A steel pipe guards cables in the middle of a robot's base. It is put in from below and needs something to keep it there.

The datum is the flat, milled underside of a cast-iron deck. The pipe's collar, 112 mm across and 5 thick, lies in a recess 113 across and 5 deep, so it ends flush with the deck. Above the collar an O-ring pushes it down by a few hundred newtons and must stay squeezed, because it keeps gear grease in. The pipe's bore is 92, and cables hang through it and move a little. Around it, screw heads 24 across stand on a 220 circle.

Everything must come apart from below for service. 100 a year.

The collar is flush with the deck, so a flat ring screwed to the deck covers it and holds it up against its O-ring. It is laser-cut from 6 mm S235 and zinc-plated.

The bore is 96, 4 more than the pipe's. The ring still holds the collar over a width of 8, and its laser-cut edge stands 2 back from the pipe's bore, so the cables touch the pipe and not the flange.

Four 6.6 mm holes for M6 lie on a 128 circle. That leaves 4 mm between a hole and the collar's recess, and nearly 5 to the rim at 144. The neighbouring screw heads begin at 196 across, so a socket still fits over them. The O-ring's few hundred newtons are little for four M6 screws and a ring of this thickness.

The model, in build123d:

```python
"""Pipe flange."""

import math
from collections import namedtuple
from build123d import *

CLEARANCE = {3: 3.4, 4: 4.5, 5: 5.5, 6: 6.6, 8: 9, 10: 11, 12: 13.5, 16: 17.5, 20: 22}
Bolts = namedtuple("Bolts", "size count circle length")
PIPE_BORE = 92
PIPE_FLANGE = (144, 6)
PIPE_BOLTS = Bolts(6, 4, 128, 16)


def polar(radius, angle, at=(0, 0)):
    return at[0] + radius * math.cos(math.radians(angle)), at[1] + radius * math.sin(math.radians(angle))


def ring(bolts, at=(0, 0)):
    return [polar(bolts.circle / 2, (k + 0.5) * 360 / bolts.count, at) for k in range(bolts.count)]


with BuildPart() as flange:
    with BuildSketch():
        Circle(PIPE_FLANGE[0] / 2)
        Circle(PIPE_BORE / 2 + 2, mode=Mode.SUBTRACT)
        with Locations(*ring(PIPE_BOLTS)):
            Circle(CLEARANCE[PIPE_BOLTS.size] / 2, mode=Mode.SUBTRACT)
    extrude(amount=PIPE_FLANGE[1])

result = flange.part
```
